This body rolls on the end of a robot's arm and carries the tilting head at both ends of its axis. The datum is the wrist centre: x forward to the tool, y along the tilt axis.

The roll reducer's output meets it at x = −353, with fifteen M12 on 160 and a 136 mm recess. The head spans y = −118 to 133 and sweeps a radius of 136 mm; its nose, 230 mm thick, tilts 120° each way. At the +y end its torque, up to 13 kNm, arrives through a hub of 182 mm with a 230 × 16 mm flange and twenty-four M8 on 208.

Three steel bearing cartridges, 100 mm in diameter, seat at x = −370 on the roll axis, and at y = −134 on lines through x = −236 and x = 0. Mitre gears run where the first two lines cross. Belts run between y = −150 and −194 and need a dry, closed room. Each belt has a tension roller on an M8 screw, at x = −149 and −87, z = 37, seated at y = −148. M8 plugs close three drains in the room's floor. From the +y side come an M18 × 1.5 grease plug at x = −236 and an M12 × 1 zeroing gauge at x = −142.

The payload is 5.9 kN, 290 mm ahead of the tilt axis. The cell is hosed down. We build 400 a year.

One casting has to hold three cartridge bores, the fork and the belt room in line. I make it in ductile iron, sand cast with cores and milled from three sides. Iron grows almost like the steel cartridges when the wrist warms up, so their fits stay as made.

The fork opens from y = −122 to 137, which leaves 4 mm on each side of the head. Between the cheeks the body ends in a rounded wedge at about x = −153. That clears the head's sweep by 17 mm and still leaves about 15 mm of wall in front of the mitre gears' room. The nose at its full tilt of 120° sets the wedge's flanks and the radius of its tip, which is 80 mm. With a radius of 130 mm and flanks 7 mm further forward, the tip would lie at the same x but the wedge would touch the nose. The tip's rounding is centred 232.9 mm behind the tilt axis, so the nose, 115 mm in radius, clears it by 232.9 × cos 30° − 80 − 115 = 6.7 mm.

The +y cheek is 61 mm thick, and the hub's flange is sunk 16 mm into it.

On the other side a rim 24 mm wide surrounds the belts and is faced at y = −168. Thirteen M6 threads in it take a cover and gasket. At the neck a spigot of 136 mm centres the body in the reducer.

The model, in CadQuery:

```python
"""Wrist body."""

import math
import cadquery as cq

X, Y, Z = cq.Vector(1, 0, 0), cq.Vector(0, 1, 0), cq.Vector(0, 0, 1)
ARM_LENGTH = 1025
STOCK = 4  # left on castings where they are machined
SLIP = 0.05
LEAD = 0.8
PITCH = {6: 1, 8: 1.25, 12: 1.75}


def around(count, start=0):
    return tuple(start + 360 * k / count for k in range(count))


def in_threes(count, step):
    return tuple(third + step * (k - (count - 1) / 2) for third in around(3) for k in range(count))


def facing(way, x=0, y=0, z=0):
    """The plane through a point that looks along an axis."""
    return cq.Plane((x, y, z), Y if abs(way.x) > 0.5 else X, way)


def raised(plane, height):
    """The same plane, moved along its normal."""
    return cq.Plane(plane.toWorldCoords((0, 0, height)), plane.xDir, plane.zDir)


def polar(r, angle):
    return r * math.cos(math.radians(angle)), r * math.sin(math.radians(angle))


def spots(plane, pcd, angles):
    return [plane.toWorldCoords((*polar(pcd / 2, a), 0)) for a in angles]


A4_SEAT_X, A4_NOSE = 590, 82
A4_OUTPUT_PCD, A4_OUTPUT_ANGLES = 160, in_threes(5, 15)
NECK_X, NECK_R = A4_SEAT_X + A4_NOSE - ARM_LENGTH, 116
WRIST_ROWS = [(NECK_X - STOCK, -116, 116, 116, 2), (-310, -128, 122, 116, 2.2), (-240, -156, 152, 118, 3), (-160, -163, 184, 122, 3.8), (-80, -163, 194, 128, 4.4), (10, -163, 194, 129, 4.4)]  # x, y from, y to, half height, fullness
FORK_GAP, CROTCH_X, CHEEK_R, CHEEK_Y = (-122, 137), -150, 131, 198
CROSS_X, BELT_CASE, BELT_CASE_R, BELT_RIM, BELT_FLOOR, COVER_Y = -236, (-324, 124), (100, 118), 24, -134, -168
COVER_BOLTS = [(-312, 0), *((x, side * z) for x, z in ((-274, 84), (-204, 93), (-134, 96), (-64, 99), (6, 101), (86, 66)) for side in (-1, 1))]
HUB_D, HUB_FLANGE_D, HUB_FLANGE, HUB_PCD, HUB_ANGLES = 182, 230, 16, 208, around(24)
CARTRIDGE_D, CARTRIDGE, CARTRIDGE_FLANGE_D, CARTRIDGE_FLANGE = 100, (64, 142), 130, 8
CARTRIDGE_PCD, CARTRIDGE_ANGLES = 116, around(4, 45)
CARTRIDGE_SEAT = CARTRIDGE[1] - CARTRIDGE_FLANGE
BELT_WIDTH = 20
BELT_PLANES = (150, 174)
ROLLER_X = (-144, -92)
ROLLER_Z = 37
ECCENTRIC = 5
ROLLER_HUB = (36, 24)
ROLLER_SEAT = BELT_PLANES[0] - (ROLLER_HUB[1] - BELT_WIDTH) / 2
ROLLER_SCREWS = (ROLLER_X[0] - ECCENTRIC, ROLLER_X[1] + ECCENTRIC)


def rounded(corners, plane):
    """A closed outline through corners (u, v) or (u, v, radius)."""
    points, runs = [cq.Vector(c[0], c[1], 0) for c in corners], []
    for k, corner in enumerate(corners):
        at = points[k]
        if len(corner) == 2:
            runs.append([at])
            continue
        before, after = (points[k - 1] - at).normalized(), (points[(k + 1) % len(points)] - at).normalized()
        half = before.getAngle(after) / 2
        reach, middle = corner[2] / math.tan(half), (before + after).normalized() * (corner[2] * (1 / math.sin(half) - 1))
        runs.append([at + before * reach, at + middle, at + after * reach])
    last = runs[0][0]
    outline = cq.Workplane(plane).moveTo(last.x, last.y)
    for run in runs:
        if (run[0] - last).Length > 1e-5:
            outline = outline.lineTo(run[0].x, run[0].y)
        if len(run) == 3:
            outline = outline.threePointArc(run[1], run[2])
        last = run[-1]
    return outline.close()


def grown(corners, by):
    """The outline moved outward; its corners run anticlockwise."""
    points, out = [cq.Vector(c[0], c[1], 0) for c in corners], []
    for k, corner in enumerate(corners):
        a, b = (points[k] - points[k - 1]).normalized(), (points[(k + 1) % len(points)] - points[k]).normalized()
        p = points[k] + (a + b).cross(Z) * (by / (1 + a.dot(b)))
        out.append((p.x, p.y, *(max(r + math.copysign(1, a.cross(b).z) * by, 1) for r in corner[2:])))
    return out


def turned(profile, plane):
    """A profile (radius, height) revolved about the plane's normal."""
    return rounded(profile, cq.Plane(plane.origin, plane.xDir, -plane.yDir)).revolve(360, (0, 0, 0), (0, 1, 0))


def disc(d, low, high, plane):
    return cq.Workplane(raised(plane, low)).circle(d / 2).extrude(high - low)


def stepped(corners, levels, plane):
    """An outline that tapers straight from level to level: (inset, height)."""
    wires = [rounded(grown(corners, -inset), raised(plane, height)).val() for inset, height in levels]
    return cq.Workplane(obj=cq.Solid.makeLoft(wires, True))


def section(x, y0, y1, z0, z1, fullness, draft=2):
    """The outline across x of a casting that is parted along its middle in y: 2 is an ellipse, 7 nearly square."""
    half_y, half_z, edges = (y1 - y0) / 2, (z1 - z0) / 2, []
    lean = math.tan(math.radians(draft)) * min(fullness - 2, 1)
    for side in (1, -1):
        points = []
        for k in range(17):
            c, s = math.cos(math.pi * k / 16), math.sin(math.pi * k / 16)
            r = (abs(c) ** fullness + abs(s) ** fullness) ** (-1 / fullness)
            points.append(cq.Vector(x, (y0 + y1) / 2 + side * half_y * r * s, (z0 + z1) / 2 + side * r * c * (half_z - lean * half_y * r * s)))
        edges.append(cq.Edge.makeSpline(points, [cq.Vector(0, side, -side * lean), cq.Vector(0, -side, -side * lean)]))
    return cq.Wire.assembleEdges(edges)


def face(plane, d, deep, island=0):
    """A round face that is machined: plane is its floor, deep its depth."""
    return turned([(island / 2, 0), (d / 2, 0), (d / 2, deep), (island / 2, deep)], plane).val()


def fit(plane, d, deep):
    """A bore with a lead-in."""
    r = d / 2
    return turned([(0, 0), (r, 0), (r, deep - LEAD), (r + LEAD, deep), (r + LEAD, deep + 0.5), (0, deep + 0.5)], plane).val()


def tapped(way, points, m, depth, pitch=None, sink=0, high=1):
    """Tapped holes that are drilled against way, from their points down.

    sink is the diameter of a counterbore or spot face, whose floor the points lie on;
    high is how far above the points the metal may stand.
    """
    pitch = pitch or PITCH[m]
    r, core, drilled = m / 2, (m - pitch) / 2, depth + 3 * pitch
    tip = [(0, -drilled - core / math.tan(math.radians(70))), (core, -drilled)]
    thread = [(core, -depth), (r, -depth)]
    mouth = [(r, 0), (sink / 2, 0), (sink / 2, high)] if sink else [(r, high)]
    return [turned([*tip, *thread, *mouth, (0, high)], cq.Plane(point, None, way)).val() for point in points]


APEXES = {"main": facing(-X, CROSS_X), "cross": facing(-Y, CROSS_X), "pivot": facing(-Y)}
NECK, CHEEK = facing(-X, NECK_X), facing(Y, y=CHEEK_Y)
NECK_PILOT_D = 136
BELT_OUTLINE = [(BELT_CASE[0], -BELT_CASE_R[0], 74), (BELT_CASE[1], -BELT_CASE_R[1], 112), (BELT_CASE[1], BELT_CASE_R[1], 112), (BELT_CASE[0], BELT_CASE_R[0], 74)]
WRIST_PLUG, WRIST_GAUGE = cq.Vector(CROSS_X, 146, 0), cq.Vector(-142, 184, 0)


def wrist_body():
    side = facing(-Y)
    crotch = [(200, -200), (200, 200), (CROTCH_X - 108, 200), (CROTCH_X + 10, 0, 80), (CROTCH_X - 108, -200)]  # the wedge that it leaves clears the nose at its full tilt
    edge = [(30, 0), (15, 4), (4, 15), (0, 30)]
    gap = [*((i * 0.2, -FORK_GAP[1] + h * 0.2) for i, h in edge), *((i * 0.3, -FORK_GAP[0] - h * 0.3) for i, h in edge[::-1])]
    wrist = (
        cq.Workplane(obj=cq.Solid.makeLoft([section(x, y0, y1, -half, half, n) for x, y0, y1, half, n in WRIST_ROWS]))
        .union(turned([(0, 110), (CHEEK_R + 2, 110), (CHEEK_R, CHEEK_Y, 12), (0, CHEEK_Y)], facing(Y)))
        .union(stepped(BELT_OUTLINE, [(8, 96), (0, 112), (0, -COVER_Y + STOCK)], side))
        .union(disc(NECK_PILOT_D + 2 * STOCK, 0, CARTRIDGE_SEAT + STOCK, APEXES["main"]))
        .cut(stepped(crotch, gap, side))
        .cut(stepped(grown(BELT_OUTLINE, -BELT_RIM), [(5, -BELT_FLOOR + 2), (1, -BELT_FLOOR + 6), (0, -COVER_Y + 10)], side))
    )
    for x in ROLLER_SCREWS:
        wrist = wrist.union(turned([(0, -16), (15.5, -16), (14, STOCK), (0, STOCK)], facing(-Y, x, -ROLLER_SEAT, ROLLER_Z)))
    return wrist


def wrist_casting():
    raw = CARTRIDGE_D / 2 - STOCK
    return (
        wrist_body()
        .cut(turned([(0, -122), (60, -122, 24), (68, 60, 8), (raw, 60), (raw, 150), (0, 150)], APEXES["cross"]))
        .cut(disc(2 * raw, 0, 150, APEXES["main"]))
        .cut(disc(2 * raw, 110, 150, APEXES["pivot"]))
        .cut(disc(HUB_D - 2 * STOCK, FORK_GAP[1] - 10, CHEEK_Y + 10, facing(Y)))
    )


seats = [
    face(NECK, 2 * NECK_R + 20, -NECK_X + CROSS_X - CARTRIDGE_SEAT + 40, island=NECK_PILOT_D - SLIP),
    face(facing(-Y, -100, COVER_Y), 500, STOCK + 1),
    face(raised(CHEEK, -HUB_FLANGE), HUB_FLANGE_D + 1, HUB_FLANGE + 2),
    fit(facing(Y, y=FORK_GAP[1] - 2), HUB_D + SLIP, CHEEK_Y - HUB_FLANGE - FORK_GAP[1] + 2),
]
holes = [
    # Drains
    *tapped(-Y, [cq.Vector(x, BELT_FLOOR - 2, z) for x, z in (polar(77, a) for a in (90, 180, 270))], 8, 17),
    # A4 output bolts
    *tapped(-X, spots(facing(X, NECK_X), A4_OUTPUT_PCD, A4_OUTPUT_ANGLES), 12, 22),
    # Cover screws
    *tapped(-Y, [cq.Vector(x, COVER_Y, z) for x, z in COVER_BOLTS], 6, 16),
    # Roller screws
    *tapped(-Y, [cq.Vector(x, -ROLLER_SEAT, ROLLER_Z) for x in ROLLER_SCREWS], 8, 15, sink=32, high=STOCK + 1),
    # Hub screws
    *tapped(Y, spots(raised(CHEEK, -HUB_FLANGE), HUB_PCD, HUB_ANGLES), 8, 18),
    # Grease port: all gear rooms are packed with lithium grease, NLGI 2
    *tapped(Y, [WRIST_PLUG], 18, 30, pitch=1.5, sink=28, high=20),
    # Gauge cartridge
    *tapped(Y, [WRIST_GAUGE], 12, 16, pitch=1, sink=22, high=12),
]

# The face, bore and tapped holes for each bearing cartridge, on a shaft that runs out from its apex
for name, face_d, deep, high in (
    ("main", NECK_PILOT_D + 4, 92, STOCK + 1),
    ("cross", CARTRIDGE_FLANGE_D + 2, 74, 36),
    ("pivot", CARTRIDGE_FLANGE_D + 4, 14, STOCK + 1),
):
    seat = raised(APEXES[name], CARTRIDGE_SEAT)
    seats += [face(seat, face_d, high), fit(raised(seat, -deep), CARTRIDGE_D + SLIP, deep)]
    holes += tapped(seat.zDir, spots(seat, CARTRIDGE_PCD, CARTRIDGE_ANGLES), 6, 10)

result = (
    wrist_casting()
    .cut(cq.Workplane().newObject(seats), clean=False)
    .cut(cq.Workplane().newObject(holes), clean=False)
)
```
